For a small 24 V solenoid valve we need the pressure-tight guide in which the plunger slides. Heights are from the top face of its brass block.

- Block: M10 x 1 thread, 12.7 mm deep, with an O-ring recess 14.2 mm across in the face. A raised valve seat stands at -14.2 mm and gas must reach it freely.
- Plunger: magnetic steel, 6 mm across, moving between -14.1 and 12.6 mm.
- Fixed pole: closes the outer end gas-tight for good. Its 6.16 mm spigot is 5.4 mm long and must end at 12.6 mm; its outside is 8 mm.
- Coil: 8.2 mm bore, 30 mm long, slipped over the outside. A nut on the pole clamps it and pulls on the guide with about 500 N.

The coil's field has to pass through plunger and pole, not round them. Dry nitrogen inside, at 0.5 bar gauge. 600 a year.

A magnetic tube would carry the field past the plunger, so this one is 304, which also welds well to a stainless pole. I turn it from 17 mm hexagon bar and leave 2.5 mm of the hexagon as flange. It takes the spanner, covers the O-ring recess and gives the coil a seat.

The outside is 8 mm, for the coil. The 6.2 mm bore gives the plunger 0.1 mm play all round. That leaves a 0.9 mm wall of 20 mm2, and the nut's 500 N stress it to only 25 MPa; the gas adds next to nothing.

The tube ends at 18 mm, where the pole's shoulder meets it. Its 0.4 mm chamfer makes half of the weld groove.

The threaded end is 11.6 mm long, so the hexagon seats before the thread bottoms. It stops 2.6 mm above the valve seat, which keeps the gas path open.

CAD program (FreeCAD, mm):

```python
"""Guide tube. z is 0 on the block's underside, 22 mm below the top face that the brief measures from."""

import FreeCAD as App
import Part
from FreeCAD import Vector
import math

EDGE = 0.4
BLOCK_T = 22
TUBE_THREAD = 10
TUBE_PITCH = 1
TUBE_STUB = 11.6
TUBE_AF = 17
TUBE_HEX = 2.5
TUBE_R = 4
TUBE_BORE_R = 3.1
TUBE_TOP = 40
COIL_Z = BLOCK_T + TUBE_HEX


def stub(d, tip, shoulder):
    """Profile of a chamfered, threaded end."""
    return [(0.4 * d, tip), (d / 2, tip + math.copysign(0.1 * d, shoulder - tip)), (d / 2, shoulder)]


TUBE_FOOT = stub(TUBE_THREAD, BLOCK_T - TUBE_STUB, BLOCK_T)
TUBE_WALL = [(TUBE_R - EDGE, TUBE_TOP), (TUBE_R, TUBE_TOP - EDGE), (TUBE_R, COIL_Z)]


def relief(d, pitch, shoulder, toward=-1):
    return (d / 2 - 0.7 * pitch, d / 2, *sorted((shoulder, shoulder + toward * 1.6 * pitch)))


TUBE_RELIEF = relief(TUBE_THREAD, TUBE_PITCH, BLOCK_T)


def turned(profile):
    points = [Vector(r, 0, z) for r, z in profile]
    face = Part.Face(Part.makePolygon(points + points[:1]))
    return face.revolve(Vector(0, 0, 0), Vector(0, 0, 1), 360)


def ring(inner, outer, z0, z1):
    return turned([(inner, z0), (outer, z0), (outer, z1), (inner, z1)])


def hexagon(af, z, height):
    r = af / 2 / math.cos(math.radians(30))
    points = [
        Vector(r * math.cos(math.radians(60 * i)), r * math.sin(math.radians(60 * i)), z)
        for i in range(6)
    ]
    return Part.Face(Part.makePolygon(points + points[:1])).extrude(Vector(0, 0, height))


tube = turned([(0, BLOCK_T - TUBE_STUB)] + TUBE_FOOT + TUBE_WALL[::-1] + [(0, TUBE_TOP)])
tube = tube.fuse(hexagon(TUBE_AF, BLOCK_T, TUBE_HEX))
tube = tube.cut(ring(*TUBE_RELIEF))
tube = tube.cut(Part.makeCylinder(TUBE_BORE_R, TUBE_TOP))

result = tube.removeSplitter()
Part.show(result)
```
